Users plug their tool's signals and air into a robot at its elbow. This part holds the two connectors.

1. It is fixed to the flat rear face of an upright wall by two M6 screws, 50 mm apart, one above the other. The datum is the point midway between them.
2. The signal socket has an M24 × 1.5 thread, the air fitting G3/8. Both have 14 mm of thread and point sideways, parallel to the wall. Their axes lie 48 mm behind it, the socket 22 mm above the datum and the air fitting 22 mm below.
3. The face they seat on lies 38 mm to the side of the screws.
4. Assume a 200 N pull on a plug.
5. The connectors' hexagons are 30 and 22 mm across flats.
6. Weld shop, moving arm. 800 a year.

Two faces at right angles, one for the wall and one for the connectors, make a single folded angle. It is laser cut from 5052-H32 sheet, which folds well, and is painted.

The sheet is 4.76 mm thick, so the connectors can screw straight into it: about three turns for the M24 × 1.5 and three and a half for the G3/8. No loose nuts are needed behind them. The large threads are tapped in a jig.

The legs are 52 and 72 mm long and 90 mm high. The 44 mm between the connectors leaves at least 14 mm between their hexagons for a spanner. The inside bend radius is 8 mm.

A 200 N pull, 48 mm from the wall, bends the wall leg at the screw holes: 9,600 / (76.8 × 4.76² / 6) = 33 MPa, well within this alloy's strength.

The part in CadQuery (millimetres):

```python
"""Socket bracket. The datum, midway between the screws on the wall's face, is at (144, 194, -140); x points toward the wall, y the way the connectors point, z up."""

import cadquery as cq

CLEAR = {3: 3.4, 4: 4.5, 6: 6.6, 8: 9, 10: 11, 12: 13.5, 16: 17.5}  # ISO 273, medium
AIR = (16.66, 1.337)
SOCKET = (24, 1.5)

WALL_X = (144, 160)
BRACKET_Y, BRACKET_Z, BRACKET_LEGS, BRACKET_T, BRACKET_R = 232, (-185, -95), (52, 72), 4.76, 8
BRACKET_BOLTS = (6, [(194, -165), (194, -115)])
BRACKET_SPOTS = [(96, -118), (96, -162)]

x, y, t = WALL_X[0], BRACKET_Y, BRACKET_T
outer = BRACKET_R + t

bracket = (
    cq.Workplane("XY", origin=(0, 0, BRACKET_Z[0]))
    .moveTo(x - BRACKET_LEGS[1], y)
    .lineTo(x - outer, y)
    .tangentArcPoint((x, y - outer), relative=False)
    .lineTo(x, y - BRACKET_LEGS[0])
    .lineTo(x - t, y - BRACKET_LEGS[0])
    .lineTo(x - t, y - outer)
    .tangentArcPoint((x - outer, y - t), relative=False)
    .lineTo(x - BRACKET_LEGS[1], y - t)
    .close()
    .extrude(BRACKET_Z[1] - BRACKET_Z[0])
)

m, spots = BRACKET_BOLTS
screws = cq.Workplane("YZ", origin=(x - t, 0, 0)).pushPoints(spots).circle(CLEAR[m] / 2).extrude(t)

BRACKET_FACE = cq.Workplane("XZ", origin=(0, y, 0))
user_socket = BRACKET_FACE.pushPoints(BRACKET_SPOTS[:1]).circle(SOCKET[0] / 2).extrude(t)
air_port = BRACKET_FACE.pushPoints(BRACKET_SPOTS[1:]).circle(AIR[0] / 2).extrude(t)

result = bracket.cut(screws).cut(user_socket).cut(air_port)
```
